The robot's main key switch needs a mount at the rear end, behind a cover. Measure heights from the top of the floor plate, and lengths rearward from the rear laser scanner's axis.

- The switch body is a 54 mm cube with a 22 mm threaded barrel and a panel nut. The barrel points rearward, 165 mm up and 153 mm to one side of the scanner. The body's face sits at 25 mm.
- The cover's inside is at 44 mm.
- The floor plate offers two M6 threads, 30 mm apart across the robot and centred under the switch, 67 mm ahead of the scanner's axis.
- The scanner looks out between 68 and 107 mm of height. Nothing may stand in that band further back than 30 mm ahead of its axis.

Allow for a 50 N push on the key. We make 1,000 robots a year.

The threads are ahead of the scanner and the switch is behind it, so the bracket has to step over the beam. One strip of 4 mm S235, laser-cut and folded three times, does this.

A foot takes the two M6 screws. The leg rises 41 to 45 mm ahead of the scanner's axis, outside the barred zone. A shelf runs rearward from 115 to 119 mm of height, 8 mm above the beam's band. The front panel then stands up and holds the switch in a 22.3 mm hole.

The strip is 54 mm wide, like the switch. A 50 N push acts 163 mm above the foot and gives 8.2 N m. Across the two screw holes, 40.8 x 4² / 6 = 109 mm³ remains, so the stress stays near 75 MPa.

The bracket is zinc-plated, as it sits out of sight and needs no paint.

CAD program (build123d, mm):

```python
"""Isolator bracket, in the robot's place: x is across, y forward and z up from the ground.
The floor plate's top is at z = 43, and the rear scanner's axis at x = 0, y = -770."""

import math
from build123d import *

def span(middle, size):
    return (middle - size / 2, middle + size / 2)


def grid(us, vs):
    return [(u, v) for u in us for v in vs]


CLEAR = {3: 3.4, 4: 4.5, 5: 5.5, 6: 6.6, 8: 9, 10: 11}
KEY_AT = (153, 208)
BUTTON_HOLE = 22.3  # IEC 60947-5-1
FLOOR_Z = (35, 43)
FLOOR = FLOOR_Z[1]
ISOLATOR_Y = -795
ISOLATOR_SIZE = 54
ISOLATOR_BRACKET_T = 4
ISOLATOR_FEET = grid(span(KEY_AT[0], 30), [-703])
UNIT = {"x": Vector(1, 0, 0), "y": Vector(0, 1, 0), "z": Vector(0, 0, 1)}
CUT = Mode.SUBTRACT


def point(axis, level, u, v):
    return Vector({"x": (level, u, v), "y": (u, level, v), "z": (u, v, level)}[axis])


def across(axis, level):
    return {"x": Plane.YZ.offset(level), "y": Plane.XZ.offset(-level), "z": Plane.XY.offset(level)}[axis]


def outline(corners):
    """A sketch through corners (u, v) or (u, v, radius)."""
    with BuildSketch(mode=Mode.PRIVATE) as sketch:
        Polygon(*[c[:2] for c in corners], align=None)
        for radius in sorted({c[2] for c in corners if len(c) > 2 and c[2]}):
            spots = [c[:2] for c in corners if c[2:] == (radius,)]
            fillet([v for v in sketch.vertices() if any(math.dist((v.X, v.Y), s) < 1e-4 for s in spots)], radius)
    return sketch.sketch


def prism(axis, reach, shape, mode=Mode.ADD):
    sketch = outline(shape) if isinstance(shape, list) else shape
    return extrude(across(axis, min(reach)) * sketch, amount=abs(reach[1] - reach[0]), dir=UNIT[axis], mode=mode)


def rods(axis, reach, points, diameter, mode=Mode.ADD):
    with Locations(*[Plane(point(axis, sum(reach) / 2, *p), z_dir=UNIT[axis]) for p in points]):
        Cylinder(diameter / 2, abs(reach[1] - reach[0]), mode=mode)


def holes(axis, reach, points, diameter):
    rods(axis, reach, points, diameter, CUT)


def bent(path, thickness, radius):
    """The section of a sheet whose middle follows path, with that inside radius at each bend."""
    ways = [(Vector(b) - Vector(a)).normalized() for a, b in zip(path, path[1:])]
    faces = {1: [], -1: []}
    for corner, before, after in zip(path, ways[:1] + ways, ways + ways[-1:]):
        mitre = Vector(-before.Y - after.Y, before.X + after.X) / (1 + before.dot(after))
        turn = before.cross(after).Z
        for side, corners in faces.items():
            at = Vector(corner) + mitre * (side * thickness / 2)
            corners.append((at.X, at.Y, 0 if abs(turn) < 1e-6 else radius + thickness * (turn * side < 0)))
    return faces[1] + faces[-1][::-1]


def tail_bracket(face, top, t):
    """The section of a bracket that reaches back over the rear scanner's plane."""
    return bent([(face, top), (face, 160), (-727, 160), (-727, FLOOR + t / 2), (-693, FLOOR + t / 2)], t, t)


t = ISOLATOR_BRACKET_T
with BuildPart() as part:
    prism("x", span(KEY_AT[0], ISOLATOR_SIZE), tail_bracket(ISOLATOR_Y - t / 2, KEY_AT[1] + 24, t))
    holes("y", (ISOLATOR_Y - t, ISOLATOR_Y), [KEY_AT], BUTTON_HOLE)
    holes("z", (FLOOR, FLOOR + t), ISOLATOR_FEET, CLEAR[6])

result = part.part
```
